To close a hosed-down motor, hold its rear bearing and house its speed sensor, 2,500 parts are needed a year. The frame is 190 mm square, its corners cut back to 63.5 mm from the middle to clear the mounting bolts. From the mounting face, it ends at 152 mm with a 172 H7 bore 8.5 deep, M8 screws at (±57, ±77.5) and a 4 mm dowel at (-77.5, -57); winding heads 119 to 163 mm across reach 136, and links 130 to 151 across reach 143; a 6205 bearing at 122 must slide, carries 430 N with a 3 mm high 290 N spring behind it, and a 22 mm tail passes through. A sensor carrier 99.9 mm across sits at 148 on three M3 (86 mm circle, from 45 degrees), a cover with a 99.9 mm spigot at 192.5 on four M4 (108 mm circle, from 0 degrees), and an M23 receptacle, 26 mm square with M2.5 screws 19.8 apart, faces outward at 67.5 degrees, 176.5 back.

One casting does the work of plate, bearing hub and sensor cup, so I die cast it in A380 and machine only fits, seats and holes. The spigot is 172 h7 with an O-ring groove. The bearing seat is 52 G6, so that the outer ring can slide under the spring.

The cup's neck is 126 mm outside. Fourteen ribs 3.2 mm thick run from the neck down to the plate, at steps of 22.5 degrees. Two pads take the places of the other two, and the one at 67.5 degrees is milled flat for the receptacle. Its screw holes are blind, drilled 4.6 mm into a wall of about 7 mm, so no water follows them.

Four columns inside the cup carry the cover screws. Their faces are turned to 100 mm and centre both the carrier and the cover. Ribs, pads and neck all taper toward the rear, so they leave the die without slides.

The part in CadQuery (millimetres):

```python
"""Rear shield."""

import math
import cadquery as cq

FRAME = 190
HALF = FRAME / 2
HOUSING_END = 152
NECK_END = 192.5
TIE_AT = [(sx * 57, sy * 77.5) for sx in (1, -1) for sy in (1, -1)]
TIE_SEAT = 161.5
DOWEL_AT = (-77.5, -57)
DOWEL_D = 4
DOWEL_OUT = 3
DOWEL_HOLE_D = DOWEL_D + 0.2
SPIGOT_D, SPIGOT_L, SPIGOT_BORE = 172, 8, 160
SPIGOT_PLAY = 0.04
SEAL_GROOVE_D, SEAL_GROOVE_W, SEAL_GROOVE_AT = 168, 3.3, 2.4  # for an O-ring 167 x 2.5
LEAD_IN = 0.5
DIE_STOCK = 0.5  # on the machined faces of die castings
TAP_DRILL = {2.5: 2.05, 3: 2.5, 4: 3.3, 8: 6.8, 12: 10.2, 16: 14.5}
CHANNEL_R = 12.5
REAR_BEARING = (25, 52, 15)
REAR_SEAT_PLAY = 0.02  # G6
REAR_EDGE_T, REAR_CONE, REAR_CHANNEL = 4, 5, 64
NECK_D, NECK_BORE = 126, 117.5
RIB_STEP, RIB_TIP, RIB_END, RIB_T = 22.5, 88, 184.5, 3.2
PAD_AT = (90 - RIB_STEP, 90 + RIB_STEP)  # the first carries the feedback receptacle
PAD_W, PAD_TOP, PAD_END, PAD_SEAT = 30, 65.5, 189.5, 64.5
TIE_BOSS_D, TIE_HOLE_D = 13.6, 8.5
WEB = (140, 145)  # floor of the feedback cup
REAR_HUB_D, REAR_HUB_AT, TAIL_HOLE_D = 61, 120, 28
CUP_PILOT_D, CUP_SEAT, COLUMN_W = 100, 148, 8.4  # four columns centre the carrier and the cover
COLUMN_CORE_R, COLUMN_CORE, COVER_THREAD, COVER_DRILL = 54.5, 28, 8.5, 11
FEEDBACK_AT, FEEDBACK_HOLE_D, FEEDBACK_PITCH = 176.5, 20, 19.8
FEEDBACK_THREAD, FEEDBACK_DRILL = 3.8, 4.6  # blind, so that no water follows the screws
COVER_SCREW_CIRCLE = 108
FEEDBACK_FLANGE = 26
CARRIER_CIRCLE = 86
TIMING_AT = (45, 165, 285)


def tan(degrees):
    return math.tan(math.radians(degrees))


def polar(radius, degrees):
    return radius * math.cos(math.radians(degrees)), radius * math.sin(math.radians(degrees))


def turned(points, degrees):
    """The points turned about the origin; a third number, a corner radius, is kept."""
    c, s = polar(1, degrees)
    return [(x * c - y * s, x * s + y * c, *rest) for x, y, *rest in points]


def four_sides(eighth):
    """A closed outline from the part of it that lies between 0 and 45 degrees."""
    quarter = eighth + [(y, x, *rest) for x, y, *rest in reversed(eighth) if x != y]
    return [p for k in range(4) for p in turned(quarter, 90 * k)]


def outline(points):
    """A polygon whose corners are rounded where a point has a third number."""
    area = sum(a[0] * b[1] - a[1] * b[0] for a, b in zip(points, points[1:] + points[:1]))
    points = points if area > 0 else points[::-1]
    sketch = cq.Sketch().polygon([p[:2] for p in points + points[:1]])
    for x, y, *radius in points:
        if radius:
            corner = cq.selectors.NearestToPointSelector((x, y, 0))
            sketch = sketch.reset().vertices(corner).fillet(radius[0])
    return sketch.reset()


def section(points):
    """Half a section (radius, z), revolved about z."""
    return cq.Workplane("XZ").placeSketch(outline(points)).revolve(360, (0, 0, 0), (0, 1, 0))


def rounded_rect(width, height, radius):
    return cq.Sketch().rect(width, height).vertices().fillet(radius).reset()


def around(part, angles):
    """Copies of the part, turned about z."""
    return cq.Workplane("XY").newObject([part.rotate((0, 0, 0), (0, 0, 1), angle).val() for angle in angles])


def blend(body, parts, radius):
    """Join the parts to the body and round the edges where they meet it."""
    old = cq.Compound.makeCompound(body.edges().vals() + parts.edges().vals())

    def is_new(edge):
        return old.distance(cq.Vertex.makeVertex(*edge.positionAt(0.4).toTuple())) > 1e-3

    return body.union(parts).edges().filter(is_new).fillet(radius)


def radial(angle, radius, z):
    """The plane that faces outward at that angle; its x runs along the shaft."""
    return cq.Plane(origin=(*polar(radius, angle), z), xDir=(0, 0, 1), normal=(*polar(1, angle), 0))


def spigot_profile(face, way):
    """A shield's spigot with its O-ring groove, from the joint face to its tip."""
    r, root = (SPIGOT_D - SPIGOT_PLAY) / 2, SEAL_GROOVE_D / 2
    near, far = SEAL_GROOVE_AT, SEAL_GROOVE_AT + SEAL_GROOVE_W
    points = [(r, 0), (r, near), (root, near), (root, far), (r, far), (r, SPIGOT_L - LEAD_IN), (r - LEAD_IN, SPIGOT_L)]
    return [(radius, face + way * z) for radius, z in points]


def rear_face(radius):
    """The rear plate is a flat cone, thinnest at its corners."""
    return HOUSING_END + REAR_EDGE_T + (math.hypot(HALF, REAR_CHANNEL) - radius) * tan(REAR_CONE)


def rear_rib():
    """One triangular rib between plate and neck, on the x axis."""
    foot, neck = rear_face(RIB_TIP) - 1, NECK_D / 2
    slope = (RIB_END - rear_face(RIB_TIP)) / (RIB_TIP - neck)
    above = cq.Workplane(cq.Plane(origin=(neck, 0, RIB_END), xDir=(0, 1, 0), normal=(slope, 0, 1))).box(
        300, 300, 300, centered=(True, True, False)
    )
    return (
        cq.Workplane("XY", origin=(neck - 3 + RIB_TIP / 2, 0, foot))
        .rect(RIB_TIP, RIB_T)
        .extrude(RIB_END - foot + 10, taper=1.2)
        .cut(above)
        .edges()
        .sort(lambda e: e.Length())[-2:]
        .fillet(0.7)
    )


def cover_column():
    """Inside the cup, for one cover screw."""
    foot, top, draft = WEB[1] - 1, NECK_END + DIE_STOCK, 1.4
    return (
        cq.Workplane("XY", origin=(0, 0, foot))
        .placeSketch(
            rounded_rect(11 + draft, COLUMN_W + draft, 3),
            rounded_rect(11, COLUMN_W, 3).moved(cq.Location(cq.Vector(0, 0, top - foot))),
        )
        .loft()
    )


def rear_shield_casting():
    """The rear shield as it leaves the die: plate, spigot, bearing hub, and the ribbed cup for the feedback."""
    s, joint, top = DIE_STOCK, HOUSING_END - DIE_STOCK, NECK_END + DIE_STOCK
    neck, cup, hub, seat = NECK_D / 2, NECK_BORE / 2, REAR_HUB_D / 2, REAR_BEARING[1] / 2 - s
    spigot, tip, room, hole = SPIGOT_D / 2 + s, joint - SPIGOT_L, SPIGOT_BORE / 2 + 1, TAIL_HOLE_D / 2 - s
    plate = outline(four_sides([(HALF, REAR_CHANNEL, 1.5), (REAR_CHANNEL, REAR_CHANNEL, CHANNEL_R - 0.5)]))
    casting = (
        cq.Workplane("XY", origin=(0, 0, joint))
        .placeSketch(plate)
        .extrude(3 * REAR_EDGE_T, taper=1.5)
        .union(cq.Workplane("XY").cylinder(2 * top, spigot + 1.5))
        .intersect(section([
            (hole, WEB[0] - s), (seat - 0.5, WEB[0] - s, 0.8), (seat, REAR_HUB_AT - s), (hub, REAR_HUB_AT - s), (hub + 0.6, WEB[0], 1.5),
            (neck - 1.5, WEB[0], 4), (neck - 0.8, rear_face(neck) - 5, 1.5), (room - 0.5, rear_face(room) - 5, 1.5), (room, tip),
            (spigot - 0.1, tip), (spigot + 0.2, joint, 0.6), (120, joint), (120, rear_face(120)), (neck, rear_face(neck), 1.5),
            (neck - 0.5, top), (cup, top), (cup - 1, WEB[1], 2), (hole - 0.3, WEB[1])]))
        .edges()
        .filter(lambda e: math.hypot(e.Center().x, e.Center().y) > spigot + 2 and min(v.Z for v in e.Vertices()) > joint + 1)
        .fillet(0.8)
    )
    ribs = around(rear_rib(), [k * RIB_STEP for k in range(16) if k * RIB_STEP not in PAD_AT])
    casting = blend(casting, ribs, 0.8)
    pad = (  # pads for the feedback receptacle, either side
        cq.Workplane("XY", origin=(PAD_TOP - 3.5, 0, rear_face(neck) - 2))
        .placeSketch(rounded_rect(7, PAD_W, 1.2))
        .extrude(PAD_END - rear_face(neck) + 2, taper=1)
    )
    casting = blend(casting, around(pad, PAD_AT), 0.8)
    tie_bosses = (
        cq.Workplane("XY", origin=(0, 0, TIE_SEAT - 6))
        .pushPoints(TIE_AT)
        .circle(TIE_BOSS_D / 2)
        .extrude(6 + s, taper=2)
    )
    casting = casting.union(tie_bosses)
    column = cover_column().translate((COVER_SCREW_CIRCLE / 2 + 1, 0, 0))
    casting = blend(casting, around(column, range(0, 360, 90)), 0.8)
    feet = (  # feet for the tacho carrier
        cq.Workplane("XY", origin=(0, 0, WEB[1] - 1))
        .pushPoints([polar(CARRIER_CIRCLE / 2, angle) for angle in TIMING_AT])
        .circle(4.5)
        .extrude(CUP_SEAT + s - WEB[1] + 1, taper=3)
    )
    column_core = cq.Workplane(obj=cq.Solid.makeCone(3, 2.2, COLUMN_CORE, cq.Vector(COLUMN_CORE_R, 0, WEB[0])))
    tie_core = cq.Solid.makeCone(TIE_HOLE_D / 2 - 0.9, TIE_HOLE_D / 2 - s, TIE_SEAT + s - joint)
    tie_cores = (
        cq.Workplane("XY", origin=(0, 0, joint))
        .pushPoints(TIE_AT)
        .eachpoint(lambda loc: tie_core.moved(loc), True)
    )
    return (
        casting.union(feet)
        .cut(around(column_core, range(0, 360, 90)))  # cored from the front
        .cut(tie_cores)
    )


def rear_bearing_profile():
    """The floating bearing slides in its seat."""
    seat, hole = (REAR_BEARING[1] + REAR_SEAT_PLAY) / 2, TAIL_HOLE_D / 2
    return [(seat + LEAD_IN, REAR_HUB_AT), (seat, REAR_HUB_AT + 1), (seat, WEB[0]), (hole, WEB[0]), (hole, WEB[1] + 1)]


def cup_profile():
    pilot = CUP_PILOT_D / 2
    return [(pilot + LEAD_IN, NECK_END), (pilot, NECK_END - LEAD_IN), (pilot, CUP_SEAT), (CARRIER_CIRCLE / 2 - 6, CUP_SEAT)]


FEEDBACK_SEAT = radial(PAD_AT[0], PAD_SEAT, FEEDBACK_AT)
COVER_SCREWS_AT = [polar(COVER_SCREW_CIRCLE / 2, 90 * k) for k in range(4)]
TIMING_SCREWS_AT = [polar(CARRIER_CIRCLE / 2, angle) for angle in TIMING_AT]

outer, spigot_end = FRAME, HOUSING_END - SPIGOT_L
faced = [(outer, NECK_END), (outer, HOUSING_END), *spigot_profile(HOUSING_END, -1), (70, spigot_end), (70, REAR_HUB_AT)]
shield = rear_shield_casting().intersect(section(faced + rear_bearing_profile() + cup_profile()[::-1]))

tie_seats = (
    cq.Workplane("XY", origin=(0, 0, TIE_SEAT))
    .pushPoints(TIE_AT)
    .circle(TIE_BOSS_D / 2)
    .extrude(TIE_SEAT - HOUSING_END)
)
shield = (
    shield.cut(tie_seats)
    .copyWorkplane(cq.Workplane("XY", origin=(0, 0, TIE_SEAT)))
    .pushPoints(TIE_AT)
    .hole(TIE_HOLE_D, TIE_SEAT - HOUSING_END)
)
dowel_hole = (
    cq.Workplane("XY", origin=(*DOWEL_AT, HOUSING_END))
    .circle(DOWEL_HOLE_D / 2)
    .extrude(DOWEL_OUT + 0.5)
)
shield = (
    shield.cut(dowel_hole)
    .copyWorkplane(cq.Workplane("XY", origin=(0, 0, NECK_END)))
    .pushPoints(COVER_SCREWS_AT)
    .hole(4, COVER_THREAD)
    .pushPoints(COVER_SCREWS_AT)
    .hole(TAP_DRILL[4], COVER_DRILL)
)
shield = (
    shield.copyWorkplane(cq.Workplane("XY", origin=(0, 0, CUP_SEAT)))
    .pushPoints(TIMING_SCREWS_AT)
    .hole(3, CUP_SEAT - WEB[0] + 1)
)
flange_room = (
    cq.Workplane(FEEDBACK_SEAT)
    .center(FEEDBACK_FLANGE / -2 - 1, 0)
    .box(2 * FEEDBACK_FLANGE, PAD_W + 2, 2, centered=(False, True, False))
)
shield = (
    shield.cut(flange_room)
    .copyWorkplane(cq.Workplane(FEEDBACK_SEAT))
    .pushPoints([(0, 0)])
    .hole(FEEDBACK_HOLE_D, 10)
    .rarray(FEEDBACK_PITCH, FEEDBACK_PITCH, 2, 2)
    .hole(2.5, FEEDBACK_THREAD)
    .rarray(FEEDBACK_PITCH, FEEDBACK_PITCH, 2, 2)
    .hole(TAP_DRILL[2.5], FEEDBACK_DRILL)
)

result = shield
```
